Job: seal a cast connector box to the flat top of a motor housing, to IP65 and up to 100 °C. Quantity: 6,000 a year.

Take the connector's centre as datum, with y toward the shaft end. The box's foot is 42.4 mm wide and runs from y = -22.6 to a front bowed at 120 mm radius that peaks at y = 30; its corners are rounded by 2 mm. Four M3 screws pass at (±15.9, ±15.9), each in a steel washer 6 mm across and 0.8 mm thick that sets the gap and earths the box.

The housing has a lead window, 24 × 11 mm, centred at y = -14.5. A rubber grommet with a 1.1 mm wall lines it, and nothing else stops that grommet from rising. An earth lug occupies x = -17 to -2 and y = -2 to 6.

The washers hold the joint at 0.8 mm, so I use 1.0 mm nitrile sheet for a 20 % squeeze. It is cut on a steel-rule die, as the part is flat and has no fine detail.

Its outside is the box's own outline. Along the sides and the rear the band is 3.1 mm wide, which leaves the middle open for the leads and the earth lug.

At the corners the band widens into pads that start 10.5 mm from the centre lines. Each pad has a 6 mm hole that holds a washer, with 2.4 mm of rubber toward the inside.

The two rear pads and the rear band also lap over the edge of the lead window. They cover part of the grommet's wall and so keep it down, without a separate fastener.

The part in CadQuery (millimetres):

```python
"""Box gasket."""

import math

import cadquery as cq

GASKET_T = 1.0
LIMITER_D = 6  # washers in the gasket set the squeeze and earth the box
POWER = dict(holes=31.8)
BOX_W = 42.4
BOX_FRONT = 30
BOX_REAR = 22.6
BOX_BOW_R = 120
BOX_R = 2


def four(x, y):
    return [(x, y), (-x, y), (-x, -y), (x, -y)]


POWER_SCREWS = four(POWER["holes"] / 2, POWER["holes"] / 2)


def less_bosses(room, screws, boss_r):
    """A room with a boss in each corner."""
    size = 30
    bosses = (
        cq.Workplane("XY")
        .pushPoints(four(*[screws[0][0] - boss_r + size / 2] * 2))
        .rect(size, size)
        .extrude(GASKET_T)
        .edges("|Z")
        .fillet(boss_r - 1.5)
    )
    # the corners where the bosses meet the room's walls
    return (
        room.cut(bosses)
        .edges("|Z")
        .filter(lambda e: max(abs(e.Center().x), abs(e.Center().y)) > 18)
        .fillet(2)
    )


def box_plan(inset=0.0, corner=BOX_R):
    """The box seen from above, about the receptacle's centre; its front is bowed."""
    x = BOX_W / 2 - inset
    rear = inset - BOX_REAR
    front = BOX_FRONT - inset
    side = front - BOX_BOW_R + math.sqrt(BOX_BOW_R**2 - x**2)
    plan = (
        cq.Workplane("XY")
        .moveTo(-x, rear)
        .lineTo(x, rear)
        .lineTo(x, side)
        .threePointArc((0, front), (-x, side))
        .close()
        .extrude(GASKET_T)
    )
    if corner:
        plan = plan.edges("|Z").fillet(corner)
    return plan


limiters = (
    cq.Workplane("XY")
    .pushPoints(POWER_SCREWS)
    .circle(LIMITER_D / 2)
    .extrude(GASKET_T)
)

result = (
    box_plan()
    .cut(less_bosses(box_plan(3.1, corner=0), POWER_SCREWS, 5.4))
    .cut(limiters)
)
```
